Please design the piece between a thin upright and the shelf it stands on, in a bar robot's trunk. The upright is a 9.525 mm stainless rod with an M5 thread in its end. The shelf is 6.35 mm aluminium plate with a 5.5 mm hole under each rod.

With the shelf's top as datum, the rod's end must sit 2 mm up, because the coin box above is set to that height. An M5 × 20 screw comes from below.

Each rod carries some 50 N downwards, plus knocks when guests lean on the coin box. Beer gets spilled on the shelf. Four a year.

A 9.5 mm rod standing directly on the plate has a narrow footing. I give it a cup 15 mm across, which widens the base that a knock has to tip it over.

The cup's floor is 2 mm thick, as the rod's height demands, with a 5.5 mm hole for the screw. That leaves 20 − 6.35 − 2 = 11.6 mm of thread in the rod. The socket is 7 mm deep and 0.1 mm wider than the rod, so the rod drops in by hand and is steadied at its side.

The whole piece is round and 9 mm high, so it is turned from 6061 bar. Half-millimetre chamfers take off the sharp edges and lead the rod in. Black anodising protects it from beer.

The model, in FreeCAD:

```python
"""Rod foot."""

import FreeCAD as App
import Part
from FreeCAD import Vector

CLEAR = {3: 3.4, 4: 4.5, 5: 5.5, 6: 6.6, 8: 9}
LEAD_IN = 0.5
ROD_D = 9.525
ROD_FOOT_FLOOR = 2

socket_r = (ROD_D + 0.1) / 2

foot = Part.makeCylinder(15 / 2, 9)
foot = foot.cut(Part.makeCylinder(CLEAR[5] / 2, 9))
foot = foot.cut(Part.makeCylinder(socket_r, 9 - ROD_FOOT_FLOOR, Vector(0, 0, ROD_FOOT_FLOOR)))

# Outer corners are chamfered: every rim but the inner corner at the socket's floor.
rims = [e for e in foot.Edges if isinstance(e.Curve, Part.Circle)]
corners = [e for e in rims
           if not (abs(e.Curve.Radius - socket_r) < 1e-4
                   and abs(e.Curve.Center.z - ROD_FOOT_FLOOR) < 1e-4)]
foot = foot.makeChamfer(LEAD_IN, corners)

result = foot
Part.show(result)
```
